The outer shell of a robotic mower floats on four of these, so that a bump can push it 7 mm back, 3 mm forward or 5 mm sideways, after which they must centre it again. Each stands on a flat deck, held there by a cap with a pocket 24.8 mm across and 3.6 mm deep and an opening of 16.6 mm, and carries an 8 mm ball on a 5 mm neck that points up, with its centre 35 mm above the deck. The shell weighs 1.4 kg and has to pull off upward by hand for service; a sideways stiffness of 1 to 2 N/mm a post suits the bump sensor, outdoors in sun and rain, and the yearly need is 16,000.

A spring with a separate ball joint would take several parts, while one piece of rubber can bend, centre and hold the ball. I compression mould it in EPDM of about 70 Shore, which stands sun and rain.

The stalk is 16 mm across at its foot and 14.8 mm at the top. Bending over the 31 mm from foot to ball, with a modulus near 5.5 MPa, it gives about 3 × 5.5 × 2,700 / 31³ = 1.5 N/mm. At 7 mm of lean the skin stretches by less than a fifth.

The socket matches the 8 mm ball, and its throat narrows to 6.6 mm, so the ball snaps in and pulls out by hand; the rubber also strips off the mould's ball core there. A flared mouth guides the ball in. The foot is 24 mm across and 4 mm thick, so the cap squeezes it by 0.4 mm and it can't rattle. A tapered bore, 6 mm wide, runs up from below and thins the thick middle.

The model, in OpenSCAD:

```openscad
// Shell post. A stalk of 70 Shore rubber with a socket for the ball stud; it leans with the shell and centres it.

$fn = 96;
eps = 0.01;

POST_D = 16;
POST_L = 39.8;
POST_FOOT = 24;
POST_FOOT_T = 4;
POST_TAPER = 0.6;
POST_ROUND = 1.5;
BALL_D = 8;
BALL_Z = 35;
POST_BARB = 0.7;
CORE_D = 6;
CORE_L = BALL_Z - 10;
CORE_DRAFT = 2;

// The core of a hole: d across at z = 0, where it opens, narrowing upward by the draft.
module core(d, h, draft) {
    translate([0, 0, -eps])
        cylinder(h = h + eps, r1 = d / 2 + eps * tan(draft), r2 = d / 2 - h * tan(draft));
}

// Half section of the post (r, z), with the top rim rounded.
module post_profile() {
    lean = atan(POST_TAPER / (POST_L - POST_FOOT_T));
    round_x = POST_D / 2 - POST_TAPER + POST_ROUND * tan(lean) - POST_ROUND / cos(lean);
    round_z = POST_L - POST_ROUND;
    steps = 24;

    polygon(concat(
        [[0, 0], [POST_FOOT / 2, 0], [POST_FOOT / 2, POST_FOOT_T], [POST_D / 2, POST_FOOT_T]],
        [for (i = [0:steps])
            let (a = lean + (90 - lean) * i / steps)
            [round_x + POST_ROUND * cos(a), round_z + POST_ROUND * sin(a)]],
        [[BALL_D / 2, POST_L],
         [BALL_D / 2 - POST_BARB, POST_L - POST_BARB],
         [BALL_D / 2 - POST_BARB, BALL_Z],
         [0, BALL_Z]]
    ));
}

module post() {
    difference() {
        rotate_extrude() post_profile();
        translate([0, 0, BALL_Z]) sphere(d = BALL_D);
        core(CORE_D, CORE_L, CORE_DRAFT);
    }
}

post();
```
